To set a coating gap to 5 µm, a die carrier is moved up and down and tilted by hand, and this part, one per machine and 60 a year, guides it and pushes it up against two micrometers. From its middle, it joins two small rail blocks at 59 mm to either side, each with M3 threads 15 mm apart across and 10 mm along, and two spring lugs with M4 threads, 32 mm to either side and 6 mm up, which press upward with as much as 86 N each. The carrier hangs on a 6 mm pin in the middle and swivels by 1.3° either way on a plane 9 mm in front of the blocks, inside a recess of 150 x 28 mm; two M5 screws, 43 mm to either side, lock the tilt after each setting.

This is a short beam: springs lift it on both sides of the middle, and the pin passes the force on. It also has to be a flat face for the carrier to turn on. I mill a bar, 146 x 24 x 9 mm, from stainless 303. Its M5 threads are tightened at every setting, and in steel they last.

At the pin hole the bar has 850 mm³ against bending, so the stress is 86 x 32 / 850 = 3 MPa. It bends by about half a micrometre, well inside the 5 µm.

The outline leaves 2 mm all round in the carrier's recess. At 1.3° the bar's end shifts by 73 x sin 1.3° = 1.7 mm, so it does not touch.

The screws for blocks and lugs go in from the front, and their heads are sunk 0.5 mm below the face, where the carrier slides over them. The pin's hole is reamed for a press fit, so that the pin stays fast while the carrier swivels on it.

The part in FreeCAD (millimetres):

```python
"""Trim slide. Joins the two rail blocks; the springs lift it, and its pin lifts the carrier."""

import FreeCAD as App
import Part
from FreeCAD import Vector

X = Vector(1, 0, 0)


def both(*sizes):
    """Each size to either side of the middle."""
    return sorted(side * size for size in sizes for side in (-1, 1))


def row(pitch, count, middle=0):
    """Evenly spaced places about a middle."""
    return [middle + pitch * (k - (count - 1) / 2) for k in range(count)]


def grid(xs, ys, zs):
    """Every point that these coordinates give; each is a number or a list."""
    xs, ys, zs = (v if isinstance(v, (list, tuple)) else [v] for v in (xs, ys, zs))
    return [Vector(x, y, z) for x in xs for y in ys for z in zs]


CLEARANCE = {3: 3.4, 4: 4.5, 5: 5.5, 6: 6.6, 8: 9}
COUNTERBORE = {3: 6.5, 4: 8, 5: 9.5, 6: 11}
DOWEL_D = 6
LEAD_IN = 0.5  # chamfer at the mouth of each seat
BLOCK_HOLES = {"mini 9": (10, 15), "mini 15": (20, 25), "15": (30, 38)}  # along, across
TRIM_Y = both(59)
TRIM_BLOCK_Z = 238
TRIM_T = 9
TRIM_OUTLINE = (146, 24, 3)
LOCK_Y = both(43)
SPRING_Y = both(32)
SPRING_SEAT = 216
SPRING_L = 24
LUG_SIZE = (15, 18, 8)
LUG_Z = SPRING_SEAT + SPRING_L + LUG_SIZE[2] / 2


def bore(part, points, way, d, depth):
    """Flat-bottomed or through holes in a face that looks along way."""
    return part.cut([Part.makeCylinder(d / 2, depth, p, way * -1) for p in points])


def lead_in(part, points, way, d, size=LEAD_IN):
    """Chamfers the mouths of holes."""
    return part.cut([Part.makeCone(d / 2 + size, d / 2, size, p, way * -1) for p in points])


def seat(part, points, way, d, depth):
    """Reamed holes with a lead-in; the fit is noted where each is made."""
    part = bore(part, points, way, d, depth)
    return lead_in(part, points, way, d)


def clear(part, points, way, m, through, head=0):
    """Clearance holes for screws, counterbored by head."""
    part = bore(part, points, way, CLEARANCE[m], through)
    if head:
        part = bore(part, points, way, COUNTERBORE[m], head)
    return part


def trim_screws(x):
    along, across = BLOCK_HOLES["mini 9"]
    return [p for y in TRIM_Y for p in grid(x, row(across, 2, y), row(along, 2, TRIM_BLOCK_Z))]


width, height, radius = TRIM_OUTLINE
slide = Part.makeBox(TRIM_T, width, height, Vector(0, -width / 2, -height / 2))
slide = slide.makeFillet(radius, [e for e in slide.Edges if abs(e.Length - TRIM_T) < 1e-6])
slide = seat(slide, [Vector(TRIM_T, 0, 0)], X, DOWEL_D, TRIM_T)  # P7
slide = bore(slide, grid(TRIM_T, LOCK_Y, 0), X, 5, TRIM_T)  # M5

origin = Vector(0, 0, TRIM_BLOCK_Z)
screws = [p - origin for p in trim_screws(TRIM_T)]
slide = clear(slide, screws, X, 3, TRIM_T, head=3.5)
lug_screws = [p - origin for p in grid(TRIM_T, SPRING_Y, LUG_Z)]
slide = clear(slide, lug_screws, X, 4, TRIM_T, head=4.5)

result = slide
Part.show(result)
```
